This part closes the air ducts of a robot vacuum from below and holds down its fan. x is forward and y left from the robot's middle, z up from the floor, in mm.

- The duct's upper half stands on it at z 49, with two runs. Suction: from the fan to a mouth at x -66.5, y -32 to 32. Exhaust: x -65 to 25, y -75 to -50, then to the right between x -74 and -53, ending 153.2 from the middle in a flat cut, square to a line 112.8° to the right of forward. That is 0.3 short of a flat foam behind the right grille.
- At the suction mouth a foam gasket, y -33.5 to 33.5 and z 46.5 to 62.5, is glued to the duct's end face at x -67.9. The chassis wall below that face ends at z 44.4.
- Fan top at z 45: inlet 25 across at (31, -10); outlet x 5 to 21, y -70 to -54. A 3 mm foam gasket on it needs 1 mm of squeeze.
- Chassis posts, 6.4 across, tops at z 25, for 2.9 x 9.5 screws: (56, 16), (33, -76), (-79.6, -112).
- A peg of the floating brush deck rises against it at (-26, -30), and must stop at z 47. A post of the shell backs the upper half right above, 0.2 clear of it.

Pressure differs by 10 kPa. 60,000 a year.

Foam and peg both put the underside at z 47, and the upper half starts at 49, so this is a flat ABS plate 2 mm thick. It moulds in two plates.

A bridge between the two runs makes them one piece. One part then seals fan inlet and outlet together, through a 26 mm round hole and a 16 mm square one.

The chassis posts end 22 mm lower, so three hollow legs reach down to them. Each is about 9.8 mm across at the plate and bored 6.8 mm almost to its foot. The screw's head sits on a 2 mm floor down there, so the short screw reaches the post, and the leg isn't squeezed over its length.

Ribs 1 mm high follow both runs, 0.15 mm inside the upper half's walls. They locate it while the two are welded and keep flash out of the air's way. At the suction mouth they stop, and a short flange hangs down to z 44.5 to complete the sealing face there.

CAD program (CadQuery, mm):

```python
"""Duct floor."""

import math
import cadquery as cq

DRAFT = 0.6
GRILLE_ANGLE = 112.8
CLEAR = 3.3
FAN = (31, -10)
Z_DUCT = 47
FAN_OUTLET = (5, 21, -70, -54)
INLET_DUCT = [(-66.5, -32), (42, -32), (52, -18), (52, -2), (42, 12), (-12, 19), (-40, 32), (-66.5, 32)]
EXHAUST_DUCT = [(-65, -50), (-65, -79), (-74, -96), (-74, -150), (-53, -150), (-53, -92), (-38, -75), (25, -75), (25, -50)]
DUCT_WALL = 2
DUCT_CUPS, Z_DUCT_POST = [(56, 16), (33, -76), (-79.6, -112)], 25
FOAM_R = 153.5


def slab(x0, x1, y0, y1, z0, z1):
    return cq.Workplane("XY", origin=(x0, y0, z0)).box(x1 - x0, y1 - y0, z1 - z0, centered=False)


def post(centre, d, z0, z1):
    """A round boss or cored hole, d across at z0, that narrows down to z1."""
    high = z0 - z1
    tip = d / 2 - high * math.tan(math.radians(DRAFT))
    return cq.Workplane(obj=cq.Solid.makeCone(d / 2, tip, high, cq.Vector(*centre, z0), cq.Vector(0, 0, -1)))


def arm(start, end, width):
    """A round-ended strip of the floor from start to end."""
    dx, dy = end[0] - start[0], end[1] - start[1]
    middle = ((start[0] + end[0]) / 2, (start[1] + end[1]) / 2, Z_DUCT)
    plane = cq.Plane(origin=middle, xDir=(dx, dy, 0), normal=(0, 0, 1))
    return cq.Workplane(plane).slot2D(math.hypot(dx, dy) + width, width).extrude(DUCT_WALL)


def lip(duct):
    """A rib 1 wide and 1 high that follows the duct's outline."""
    rim = duct.faces(">Z").wires()
    outer = rim.toPending().offset2D(-(DUCT_WALL + 0.15)).extrude(1, combine=False)
    inner = rim.toPending().offset2D(-(DUCT_WALL + 1.15)).extrude(2, combine=False)
    return outer.cut(inner)


def before_foam():
    """What is cut away beyond the exhaust's flat end, 0.3 short of the foam behind the right grille."""
    return slab(FOAM_R - 0.3, 200, -60, 60, 20, 80).rotate((0, 0, 0), (0, 0, 1), -GRILLE_ANGLE)


MOUTH_X, MOUTH_HALF, MOUTH_Z = (-67.9, -66.1), 34.5, (44.5, 63.4)

z1 = Z_DUCT + DUCT_WALL
inlet = (
    cq.Workplane("XY", origin=(0, 0, Z_DUCT))
    .polyline(INLET_DUCT).close()
    .extrude(DUCT_WALL)
    .edges("|Z and (not <X)").fillet(10)
)
exhaust = (
    cq.Workplane("XY", origin=(0, 0, Z_DUCT))
    .polyline(EXHAUST_DUCT).close()
    .extrude(DUCT_WALL)
    .edges("|Z and (not (>X or >Y or <Y))").fillet(10)
    .edges("|Z and (>X or >Y)").fillet(5)
)
floor = inlet.union(exhaust).union(slab(-60, 20, -52, -30, Z_DUCT, z1))
for at, to in zip(DUCT_CUPS, ((44, 4), (20, -66), (-70, -112))):
    floor = floor.union(arm(at, to, 10.4))

# lips that locate the duct and hide the weld's flash
floor = floor.union(lip(inlet).cut(slab(-75, -60, -40, 40, z1, z1 + 2))).union(lip(exhaust))

mouth = (
    cq.Workplane("XY", origin=(sum(MOUTH_X) / 2, 0, z1))
    .rect(MOUTH_X[1] - MOUTH_X[0], 2 * MOUTH_HALF)
    .extrude(MOUTH_Z[0] - z1, taper=DRAFT)
)
floor = floor.union(mouth)

for at in DUCT_CUPS:
    floor = floor.union(post(at, 9.8, Z_DUCT, Z_DUCT_POST))
for at in DUCT_CUPS:
    floor = floor.cut(post(at, 6.8, z1 + 1, Z_DUCT_POST + 2))
floor = floor.cut(cq.Workplane("XY", origin=(0, 0, 20)).pushPoints(DUCT_CUPS).circle(CLEAR / 2).extrude(10))

floor = (
    floor
    .cut(cq.Workplane("XY", origin=(*FAN, 40)).circle(26 / 2).extrude(10))
    .cut(slab(*FAN_OUTLET, 40, 50).edges("|Z").fillet(2))
    .cut(before_foam())
)

result = floor
```
